A benchtop chiller has its mains circuit board in a window of an upright steel bulkhead. This part closes the window from behind and carries the board. Places are (right, up) in mm, seen from behind, from the board's middle.

- Window: 169 wide, from -29.5 to +27 high. Between +8 and +27 it runs on to the right, into the bulkhead's 24 wide slot for the loom.
- Board: 166 × 51, held at (±79, ±21.5), (43, 5) and (-29, -15) by M3 screws. Its back lies 6.8 in front of the bulkhead's rear face.
- Bulkhead: M4 nuts at (±128, 23).
- Two wire looms, 16 thick, cross the bulkhead at (±101, 21.5). They are laid in from above.
- Three earth wires with M4 ring terminals end here.
- The side panels' flanges begin 161 from the middle.
- The board is wired while this part is held off, then both go in together.
- 3,000 a year.

The part has to cover live parts, hold a board and be a dependable earth, so I make it from 1.2 mm DC01 steel, cut by laser, bent once and powder-coated.

It is 67 mm high and 280 mm wide, with ears at the top that reach 306 mm. That overlaps the window all round, except where it runs into the right loom's slot, and stays 8 mm clear of the side flanges. The lower edge is turned back 11 mm to stiffen the long strip.

Two notches, 26 mm wide and open at the top, let the looms drop in, so no plug has to be threaded through a hole. Six 4.2 mm holes take pressed-in standoffs. An 8 mm standoff through the 1.2 mm sheet puts the board 6.8 mm in front.

One earth wire gets a stud at the top middle. The other two go under the fixing screws. The paint must be masked round the stud and under both screws.

The part in FreeCAD (millimetres):

```python
"""Access panel. x runs to the rear from the chiller's front, y to the right as seen from behind, z up from the bench; the board's middle is at y = 0, z = 478."""

import math

import FreeCAD as App
import Part
from FreeCAD import Vector

X = Vector(1, 0, 0)
Y = Vector(0, 1, 0)
SIDES = (-1, 1)
H = 514
T, R = 1.2, 2  # panel sheet, inside bend radius
BULK = 44.6  # front face of the bulkhead
BACK = BULK + T
LOOM_Y, ACCESS_Z, ACCESS_SCREW = 101, 445, (128, 501)
POWER_Z = 478
POWER_POST = 8
POWER_POSTS = [(u, v) for u in (-79, 79) for v in (-21.5, 21.5)] + [(-43, 5), (29, -15)]
POWER = Vector(BACK - POWER_POST + T, 0, POWER_Z)
ACCESS_SCREWS = [Vector(BACK, s * ACCESS_SCREW[0], ACCESS_SCREW[1]) for s in SIDES]
EARTH = Vector(BACK, 0, 503)  # the stud's foot


def holes(d, depth, way, *places):
    return [Part.makeCylinder(d / 2, depth, p, way) for p in places]


def block(x, y, z):
    return Part.makeBox(x[1] - x[0], y[1] - y[0], z[1] - z[0], Vector(x[0], y[0], z[0]))


def bent(x, z, top, flange, span):
    """A strip bent from an upright at x to a flange at z, with the sheet inside the corner."""
    def at(u, v):
        return Vector(u, span[0], v)

    def line(a, b):
        return Part.LineSegment(a, b).toShape()

    cx, cz = x + R + T, z + R + T  # centre of the bend
    outer, inner = (R + T) * math.sqrt(0.5), R * math.sqrt(0.5)
    profile = Part.Wire([
        line(at(x, top), at(x, cz)),
        Part.Arc(at(x, cz), at(cx - outer, cz - outer), at(cx, z)).toShape(),
        line(at(cx, z), at(x + flange, z)),
        line(at(x + flange, z), at(x + flange, z + T)),
        line(at(x + flange, z + T), at(cx, z + T)),
        Part.Arc(at(cx, z + T), at(cx - inner, cz - inner), at(x + T, cz)).toShape(),
        line(at(x + T, cz), at(x + T, top)),
        line(at(x + T, top), at(x, top)),
    ])
    return Part.Face(profile).extrude(Y * (span[1] - span[0]))


panel = bent(BACK, ACCESS_Z, H - 2, 11, (-140, 140))
panel = panel.fuse(block((BACK, BACK + T), (-153, 153), (482, H - 2))).removeSplitter()

cuts = [block((BACK, BACK + T), (s * LOOM_Y - 13, s * LOOM_Y + 13), (484, H)) for s in SIDES]
cuts += holes(4.8, T, X, *ACCESS_SCREWS)
cuts += holes(4, T, X, EARTH)
cuts += holes(4.2, POWER_POST, X, *[POWER + Vector(0, -u, v) for u, v in POWER_POSTS])

result = panel.cut(cuts).removeSplitter()
Part.show(result)
```
